Around each bellows of a wet-bench pump an air room must hold 0.5 MPa, closed by a PTFE head at one end and a cast housing at the other. From the head's rim face, 129 mm across, a 111.4 mm spigot stands 5.5 mm high with a 4 mm O-ring round it, to be squeezed radially by 15 to 20%; the bellows' collar, 117 mm across, ends at 15.5 mm and must be held down; the housing's face lies at 118 mm, with a 113.8 mm spigot 2.5 mm high and an O-ring groove from 117 to 124 mm diameter. The part slides on over a 110 mm plate, stays within 130 mm diameter, passes 9.2 kN of clamping force into PTFE that creeps, meets acid splashes and fumes outside, and should be light, as one technician lifts the pump; 1,200 a year.

Turned from drawn 6061-T6 tube, the barrel weighs about 0.8 kg; in stainless steel it would weigh 2.4 kg. A baked fluoropolymer coat, masked at the fits, resists the fumes.

- **Wall:** 128 mm outside and 114 mm inside. Pressure hardly loads it: at the thinner mouth, 0.5 x 118 / (2 x 5) = 5.9 MPa. The width is there to cover the housing's O-ring groove and to spread the clamping force.
- **Mouth:** a 118 mm bore leaves a 3.3 mm gap round the head's spigot. That squeezes the 4 mm cord 17% and gives the PTFE room to grow. A cone leads the ring in.
- **Lip:** it narrows to 111 mm, just enough to pass the 110 mm plate, and holds the collar. Its face lies 15.47 mm from the barrel's end, 0.03 mm less than the collar's 15.5 mm, so it touches before the rim does.
- **Bearing:** rim and lip together offer about 2,680 mm², so the PTFE sees 9,200 / 2,680 = 3.4 MPa.

The part in build123d (millimetres):

```python
"""Barrel."""

from build123d import *

FLANGE_AT = 135
HEAD_W = 34
HEAD_SPIGOT_H = 5.5
BARREL_D, BARREL_BORE = 128, 114
BARREL_L = FLANGE_AT - HEAD_W / 2
MOUTH_BORE, LIP_BORE, LIP_L, NIP = 118, 111, 4, 0.03  # the lip meets first, so that both faces bear about 3.5 MPa
COLLAR_T = 10
LIP_Z = HEAD_SPIGOT_H + COLLAR_T - NIP
BARREL_INSIDE = [(BARREL_BORE + 1, BARREL_L), (BARREL_BORE, BARREL_L - 0.5), (BARREL_BORE, LIP_Z + LIP_L + 3), (LIP_BORE, LIP_Z + LIP_L)]
BARREL_MOUTH = [(MOUTH_BORE + 1.4, 0), (MOUTH_BORE, 1.2), (MOUTH_BORE, LIP_Z), (LIP_BORE + 0.4, LIP_Z), (LIP_BORE, LIP_Z + 0.2)]


def turned(outline, mode=Mode.ADD):
    """Revolves a closed outline of (diameter, z) about z."""
    with BuildSketch(Plane.XZ) as section:
        Polygon(*[(d / 2, z) for d, z in outline], align=None)
    revolve(section.sketch, Axis.Z, mode=mode)


with BuildPart() as barrel:
    turned([*BARREL_INSIDE, *reversed(BARREL_MOUTH), (BARREL_D, 0), (BARREL_D, BARREL_L)])

result = barrel.part
```
